- Four of these hold a small deck above a drone's hub plate, with a laser scanner on top.
- Hub plate and deck are each 2 mm thick, with M3 clearance holes at the corners of a 66 x 60 mm rectangle. M3 x 8 button-head screws come through from outside.
- Between them a flight controller rides on soft mounts. Its top is 52 mm above the hub plate and it may move 3 mm any way. The edge of its carrier plate is 10 mm from the posts' axes.
- Heads of the scanner's screws hang 1.7 mm below the deck.
- Deck and scanner weigh 0.25 kg; landing at 3 g puts about 2 N on each post.
- Outdoors, dry. 120 a year.

Height comes from the stack: 52 mm of controller, 3 mm of movement and 1.7 mm of screw head make 56.7 mm. A 60 mm post leaves about 3 mm to spare.

The load is tiny, so the thread sets the width. Hexagon bar of 6061-T6, 6 mm across flats, leaves 1.5 mm of wall around M3 and gives a spanner something to hold. It also stays clear of the moving carrier plate, whose edge comes to 7 mm from the axis.

The bar is faced, drilled and tapped from each end on a lathe, with 0.6 mm chamfers. Each thread is 10 mm deep; the screw uses 6 mm of it after passing through the plate. The middle stays solid, because drilling 60 mm through would gain little.

The model, in CadQuery:

```python
"""Deck post."""

import math

import cadquery as cq

M3 = 3
M3_CORE = 2.5
LEAD_IN = 0.5
POST_FLATS, POST_CHAMFER, POST_THREAD = 6, 0.6, 10
DECK_POST_L = 60
length = DECK_POST_L

hexagon = (
    cq.Workplane("XY")
    .polygon(6, POST_FLATS / math.cos(math.pi / 6))
    .extrude(length)
)

pillar = (
    cq.Workplane("XY")
    .circle(POST_FLATS / 2 + LEAD_IN)
    .extrude(length)
    .edges("%CIRCLE")
    .chamfer(POST_CHAMFER)
    .intersect(hexagon)
)

for end in ("<Z", ">Z"):
    pillar = (
        pillar.faces(end)
        .workplane()
        .cboreHole(M3_CORE, M3, POST_THREAD, depth=POST_THREAD + 2.5)
    )

result = pillar
```
